The lower half of our helicopter's swashplate must tilt but never rotate. Design the part that holds it back, fixed to the top of the mast tower.

Take the tower's top face and the mast axis as datum. The tower ends in a spigot 8.2 mm in diameter and 3.5 mm high, with a flat 3.8 mm from the axis. At 90 degrees from that flat, clockwise as seen from above, a small steel roller sits on the swashplate, 20.5 mm from the axis. Its body is 2.6 mm in diameter, between flanges 4 mm across and 2.8 mm apart. It travels between 5 and 17 mm above the datum, tilts 15 degrees each way, and arrives from above at assembly. A bearing flange 7.6 mm across stands on the tower's top face and must stay clear.

The side load is only bearing drag, well under 1 N. Quantity: 20,000 a year.

A ring, an arm and a slotted upright do the job, and at this number they are one nylon moulding. Nylon runs dry against the steel roller and bends rather than breaks in a crash.

The ring is 10.8 mm across and as high as the spigot. Its bore has 0.04 mm of room for glue, and its flat sets the arm's direction, so no jig is needed. The arm is a strap 6.4 mm wide and 1.6 mm thick, flush with the tower's top, which leaves the bearing flange free. It turns upward on a 4 mm radius at 20.5 mm from the axis.

The slot is open at the top so that the roller drops in, and begins 3.5 mm above the datum, below the roller's lowest point. It is 2.7 mm wide at the foot and 3.1 mm at the top, because the mould needs draft. That lets the plate turn about a degree at the upper end, which I accept. The upright thins to 1.1 mm for the same reason.

The model, in FreeCAD:

```python
"""Swash guide. The mast axis is Z, and the tower's top face lies at Z = 128; the arm points to +Y, the flat lies toward -X."""

import math

import FreeCAD as App
import Part
from FreeCAD import Vector

GLUE = 0.04                                    # play in a glued socket
TOWER_Z = 128
SPIGOT_R = 4.1
SPIGOT_H = 3.5
SPIGOT_FLAT = 3.8
GUIDE_Y, GUIDE_TOP, GUIDE_T, GUIDE_W, GUIDE_BEND, GUIDE_RING_D, GUIDE_SLOT = 20.5, 152.5, 1.6, 6.4, 4, 10.8, 2.7


def outline(points, y):
    """A closed polygon of (x, z) points, upright at y."""
    corners = [Vector(px, y, pz) for px, pz in points]
    return Part.Face(Part.makePolygon(corners + corners[:1]))


z, t = TOWER_Z - GUIDE_T / 2, GUIDE_T / 2
centre = Vector(-GUIDE_W, GUIDE_Y - GUIDE_BEND, z + GUIDE_BEND)


def bend(radius):
    """Start, middle and end of the quarter bend from the arm to the upright."""
    d = radius * math.sqrt(0.5)
    return [centre + Vector(0, 0, -radius), centre + Vector(0, d, -d), centre + Vector(0, radius, 0)]


outer = bend(GUIDE_BEND + t)
inner = bend(GUIDE_BEND - t)
upright = Part.makePolygon([
    outer[2],
    Vector(-GUIDE_W, GUIDE_Y + t - 0.25, GUIDE_TOP),
    Vector(-GUIDE_W, GUIDE_Y - t + 0.25, GUIDE_TOP),
    inner[2],
])
arm = Part.makePolygon([
    inner[0],
    Vector(-GUIDE_W, 0, z + t),
    Vector(-GUIDE_W, 0, z - t),
    outer[0],
])
profile = Part.Wire([Part.Arc(*outer).toShape(), *upright.Edges, Part.Arc(*inner).toShape(), *arm.Edges])
guide = Part.Face(profile).extrude(Vector(2 * GUIDE_W, 0, 0))

w = GUIDE_W / 2
front = outline([(-w, 120), (w, 120), (w, z), (w - 0.3, GUIDE_TOP), (0.3 - w, GUIDE_TOP), (-w, z)], -30)
guide = guide.common(front.extrude(Vector(0, 60, 0)))

base = Vector(0, 0, TOWER_Z - SPIGOT_H)
guide = guide.fuse(Part.makeCylinder(GUIDE_RING_D / 2, SPIGOT_H, base)).removeSplitter()

socket = Part.makeCylinder(SPIGOT_R + GLUE / 2, SPIGOT_H, base)
socket = socket.cut(Part.makeBox(2, 6, SPIGOT_H, base + Vector(-SPIGOT_FLAT - GLUE - 2, -3, 0)))
guide = guide.cut(socket)

s, foot = GUIDE_SLOT / 2, centre.z + 0.3
slot = outline([(-s, foot), (s, foot), (s + 0.2, GUIDE_TOP), (-s - 0.2, GUIDE_TOP)], GUIDE_Y - 2)
guide = guide.cut(slot.extrude(Vector(0, 4, 0)))

result = guide.removeSplitter()
Part.show(result)
```
